The rear brush roller of a robot vacuum cleaner plugs into this gear, which drives it and carries that end of it. Owners pull the roller out to clear hair: they tilt its far end down a few degrees and draw it away.

Depth counts from the brush chamber's end face into the gearbox, along the gear's axis.

- Roller shaft: 4 mm square steel, end at depth 4.5.
- Bearings: oiled bronze bushes, 9 mm bore at depth 1 to 4, and 5 mm bore at depth 16 to 19. A felt ring of 8.6 mm bore wipes at depth 0 to 1.
- Driving gear: PA6, 18 teeth, module 0.8, 20 degrees, no profile shift, 20.8 mm away, teeth at depth 4.4 to 10.2. A larger wheel on the same shaft, 32.7 mm across, begins at depth 10.2.

Rated torque is 0.06 N m at 830 rpm, with 0.35 N m when the roller jams. The room can be damp and the gearbox gets warm. 50,000 a year.

From 20.8 = 0.8 x (18 + n) / 2 the gear has 34 teeth. A jam puts 350 / 13.6 = 26 N on them. At 5 mm width that is about 17 MPa, which moulded acetal stands. Acetal also pairs well with a PA6 driver.

Gear, socket and both journals are one moulding, so they run true to each other. The journals are 8.8 and 4.8 mm, 0.2 mm under their bushes, to leave room for swelling. Shoulders at depth 4.2 and 15.8 give 0.2 mm of end play each way.

The square socket is 4.1 mm wide at its bottom, depth 4.8, and flares by 4.5 degrees per side to about 4.9 mm at the mouth. That flare lets the roller tilt and come out.

The teeth sit at depth 4.4 to 9.4, clear of the large wheel. Recesses of 1.5 mm in both faces thin the disc, and a 2.8 mm hole cores the small journal and part of the hub, which limits sinking.

CAD program (CadQuery, mm):

```python
"""Bristle gear. z = 0 is the brush chamber's end face, and depth runs toward -z. HEAD and SHAFT_ENDS count from the robot's middle."""

from math import acos, cos, pi, radians, sin, tan
import cadquery as cq

DRAFT = 0.75
GAP = 0.2  # seams and running fits
BACKLASH = 0.16
HEAD = (-83, 97, -9, 74.8)  # right, left, front, rear
SHAFT = 4
SHAFT_ENDS = (-87.5, 90.5)
BRUSH_MODULE = 0.8
BRISTLE_TEETH = 34
CASE_W = 19
CASE_BUSH = (12, 9, 3)
COVER_BUSH = (8, 5, 3)


def teeth(count, module, z0, z1):
    """Involute teeth of 20 degrees, the first on +x."""
    pressure, pitch = radians(20), module * count / 2
    base, tip, root = pitch * cos(pressure), pitch + module, pitch - module * 1.25
    middle = (base + tip) / 2

    def involute(a):
        return tan(a) - a

    def half(r):
        return (pi / 2 - BACKLASH / 2) / count + involute(pressure) - involute(acos(min(base / r, 1)))

    def at(r, side, k):
        angle = 2 * pi * k / count + side * half(r)
        return (r * cos(angle), r * sin(angle))

    profile = cq.Workplane("XY", origin=(0, 0, z0))
    for k in range(count):
        start = at(root, -1, k)
        profile = profile.lineTo(*start) if k else profile.moveTo(*start)
        profile = (
            profile.lineTo(*at(base, -1, k))
            .threePointArc(at(middle, -1, k), at(tip, -1, k))
            .lineTo(*at(tip, 1, k))
            .threePointArc(at(middle, 1, k), at(base, 1, k))
            .lineTo(*at(root, 1, k))
        )
    return profile.close().extrude(z1 - z0)


def turned(*profile):
    """A profile of (radius, z) revolved about z."""
    return cq.Workplane("XZ").polyline(profile).close().revolve(360, (0, 0, 0), (0, 1, 0))


def web(gear, hub, rim, z0, z1, depth=1):
    """Thins a gear between hub and rim, from both faces."""
    for z, way in ((z0, 1), (z1, -1)):
        gear = gear.cut(turned((hub, z), (rim, z), (rim - 0.3, z + way * depth), (hub + 0.3, z + way * depth)))
    return gear


SLOW_PLANE = (-9.4, -4.4)
count = BRISTLE_TEETH

z0, z1 = SLOW_PLANE
root, socket = BRUSH_MODULE * (count / 2 - 1.25), SHAFT_ENDS[0] - HEAD[0] - 0.3
gear = web(teeth(count, BRUSH_MODULE, z0, z1), 5.2, root - 1.8, z0, z1, 1.5)

# the journals have room to swell with damp and warmth in their bushes
big, small, shoulder = (CASE_BUSH[1] - GAP) / 2, (COVER_BUSH[1] - GAP) / 2, COVER_BUSH[2] - CASE_W + GAP
gear = gear.union(
    turned((0, GAP), (big - 0.04, GAP), (big, z1 + GAP), (5, z1 + GAP), (5, z1), (3.3, z1), (3.3, z0), (3.15, shoulder),
           (small, shoulder), (small, 0.3 - CASE_W), (0, 0.3 - CASE_W))
)

# the socket flares, so that the roller's far end can be tilted down and the roller drawn out
mouth = SHAFT + 0.1 + 2 * (GAP - socket) * tan(radians(4.5))
gear = gear.cut(
    cq.Workplane("XY", origin=(0, 0, GAP)).rect(mouth, mouth).extrude(socket - GAP, taper=4.5)
)

bottom, top = 0.3 - CASE_W, socket - 1.6
gear = gear.cut(
    turned((0, bottom), (1.4, bottom), (1.4 - (top - bottom) * tan(radians(DRAFT)), top), (0, top))
)

result = gear
```
